In a rover's battery, four lithium-ion cells lie under a bare aluminium lid, and something has to keep the lid from ever touching them electrically, at up to 16.8 V. The tray's opening under the lid is 153 x 143 mm, with 6.5 mm corners. The cells' metal cans end 4.5 mm below the lid and their terminals 6 mm below it. Foam pads will be stuck between this part and the cells, and whatever thickness it takes is lost to the cells' room to swell. Six are needed a year.

Thickness is what this part must not waste, so it is a plain sheet of PET film, 0.25 mm thick. At 16.8 V the insulation itself could be far thinner; this gauge is stiff enough to lie flat while it is stuck on, and still leaves 4.25 of the 4.5 mm for pads and swelling.

It measures 152.4 x 142.4 mm, 0.3 mm less than the opening on every side. It therefore drops in with the lid and isn't caught on the tray's rim, yet covers all the metal above cans and terminals. The corners repeat the tray's 6.5 mm radius.

There are no holes: adhesive holds it to the lid, and the pads stick to its face. It is cut by laser from sheet, which needs no die for six pieces.

CAD program (CadQuery, mm):

```python
"""Lid liner. Insulates the lid from the cans and terminals under it."""

import cadquery as cq

TRAY_L = 158
TRAY_W = 148
TRAY_WALL = 2.5
TRAY_R = 6.5
LINER_T = 0.25

liner = (
    cq.Workplane("XY")
    .rect(TRAY_L - 2 * TRAY_WALL - 0.6, TRAY_W - 2 * TRAY_WALL - 0.6)
    .extrude(LINER_T)
    .edges("|Z")
    .fillet(TRAY_R)
)

result = liner
```
